A steered wheel turns 98° each way and carries an electric motor. Its four 9 mm cables, laced to a band 36 mm high, wind round a turning guide above the wheel and then go down through its middle. Design that guide. Datum is the top of the turning carrier plate, on the steering axis.

- Carrier: M6 threads at (-18, 32) and (18, -32); a cable way 40 mm wide under the centre.
- Fixed plate: 110 mm hole, from 48 to 73 mm up.
- A fixed sensor, 64 mm from the axis at its nearest, reaches up to 99 mm.
- Fixed tray for the loose band: floor from 101 to 104 mm, with a hole of 153.5 mm. Seen from above, the band runs anticlockwise from the tray's wall inwards.
- Ceiling at 148 mm.

Bend radius of the cables: at least 75 mm where they move, 25 mm where they lie still. Only cable forces act. Damp and dusty. 24 a year.

The guide needs a narrow stem to pass the plate and sensor, a wide drum above them, and a curved way inwards for the band. Machining that from solid would waste most of the block, and 24 a year don't pay for a mould. It is printed in PA12 powder, upright and in one piece.

- The stem is 104 mm across with a 4 mm wall, and clears the plate's hole by 3 mm.
- The drum starts at 101 mm, above the sensor, and ends at 146 mm. It is 150.5 mm across, so the cables' middle bends to about 80 mm.
- A slot 9.5 mm wide curves inwards at 28 mm radius, where the band must no longer move. It is 42 mm high for a 36 mm band. The first 56° of the bend, 28 mm of band, have no wall on the outside: left loose, the cables would lift and flex there at 28 mm radius instead of 75 mm.
- So a cable tie, 4.8 mm wide and 1.3 mm thick, holds the band to the drum ahead of that slot. It passes under the band through a small slot in the drum's outer wall, 6 mm wide and 4 mm high, from 104 mm up, into the last of the thirteen holes (at 24°), and over the band through a notch 6 mm wide and 2 mm deep in the rim above. Its head lies in the hole. The band is tied level with the 36 mm of wall between them, from 108 to 144 mm, so the tie turns 2.7 mm clear of the tray's floor and of the ceiling.
- The 5 mm foot has a 40 mm square window over the cable way and two 6.6 mm holes.

Thirteen through holes of 19.25 mm thin the drum to walls of about 4 mm and let the powder out. They leave out the sector with the slot.

The model, in CadQuery:

```python
"""Cable guard. z counts from the ground: the brief's datum, the top of the carrier plate, is at z = 452."""

import math
import cadquery as cq

DECK = 615
DECK_T = 15
PAD_T = 25
UNDER_DECK = DECK - DECK_T
CORE_D = 9
CARRIER_Z = 412
CARRIER_T = 40
CABLE_WAY = 40
SEAT = 2  # depth of the milled seats in the carrier and the fixed plate, for the bearing ring between them
RING_Z = CARRIER_Z + CARRIER_T - SEAT
RING_H = 52
PAD_Z = RING_Z + RING_H - SEAT
PAD_TOP = PAD_Z + PAD_T
GUARD_D = 104
GUARD_WALL = 4
GUARD_FOOT = 5
BAND_ROOM = CORE_D + 0.5
BAND_DROP = 43
COIL_R = (80, 160)
COIL_Z, COIL_T, COIL_TOP = PAD_TOP + 28, 3, UNDER_DECK - 2
TIE_ANGLE, TIE_SLOT, TIE_NOTCH = 24, (6, 4), 2  # for the cable tie that holds the band; the wall between slot and notch is as high as the band
CLEAR = {3: 3.4, 5: 5.5, 6: 6.6, 8: 9, 10: 11, 12: 13.5, 16: 17.5}  # ISO 273 clearance holes


def polar(r, angle, centre=(0, 0)):
    return centre[0] + r * math.cos(math.radians(angle)), centre[1] + r * math.sin(math.radians(angle))


GUARD_SCREWS = [(-18, 32), (18, -32)]

CARRIER_TOP, COIL_FLOOR, DRUM_R = CARRIER_Z + CARRIER_T, COIL_Z + COIL_T, COIL_R[0] - BAND_ROOM / 2
INLET_R = (COIL_R[0] ** 2 - BAND_DROP**2) / (2 * COIL_R[0])
INLET_ANGLE = math.degrees(math.atan2(BAND_DROP, INLET_R))


def band(centre, r, start, end, width, height):
    """A curved strip of the given width about an arc of radius r."""
    inner, outer, middle = r - width / 2, r + width / 2, (start + end) / 2
    return (
        cq.Workplane("XY")
        .moveTo(*polar(inner, start, centre))
        .threePointArc(polar(inner, middle, centre), polar(inner, end, centre))
        .lineTo(*polar(outer, end, centre))
        .threePointArc(polar(outer, middle, centre), polar(outer, start, centre))
        .close()
        .extrude(height)
    )


r, seat = GUARD_D / 2, CARRIER_TOP + GUARD_FOOT

guard = (
    cq.Workplane("XZ")
    .polyline([
        (0, CARRIER_TOP), (r, CARRIER_TOP), (r, COIL_Z), (DRUM_R, COIL_Z), (DRUM_R, COIL_TOP),
        (r - GUARD_WALL, COIL_TOP), (r - GUARD_WALL, seat), (0, seat),
    ])
    .close()
    .revolve(360, (0, 0), (0, 1))
)

inlet = band(polar(COIL_R[0] - INLET_R, INLET_ANGLE), INLET_R, INLET_ANGLE, 180, BAND_ROOM, COIL_TOP - COIL_FLOOR)
guard = guard.cut(inlet.translate((0, 0, COIL_FLOOR)))

foot = cq.Workplane("XY", origin=(0, 0, CARRIER_TOP))
guard = guard.cut(foot.rect(CABLE_WAY, CABLE_WAY).extrude(GUARD_FOOT).edges("|Z").fillet(CORE_D))
guard = guard.cut(foot.pushPoints(GUARD_SCREWS).circle(CLEAR[6] / 2).extrude(GUARD_FOOT))

guard = guard.cut(
    cq.Workplane("XY", origin=(0, 0, COIL_Z))
    .pushPoints([polar((r - GUARD_WALL + DRUM_R) / 2, angle) for angle in range(120, 391, 22)])
    .circle((DRUM_R - r - GUARD_WALL) / 2)
    .extrude(COIL_TOP - COIL_Z)
)

for z, h in ((COIL_FLOOR, TIE_SLOT[1]), (COIL_TOP - TIE_NOTCH, TIE_NOTCH)):  # through the outer wall into the last hole
    guard = guard.cut(
        cq.Workplane("XY")
        .box(12, TIE_SLOT[0], h, centered=(True, True, False))
        .translate((DRUM_R - GUARD_WALL, 0, z))
        .rotate((0, 0, 0), (0, 0, 1), TIE_ANGLE)
    )

result = guard
```
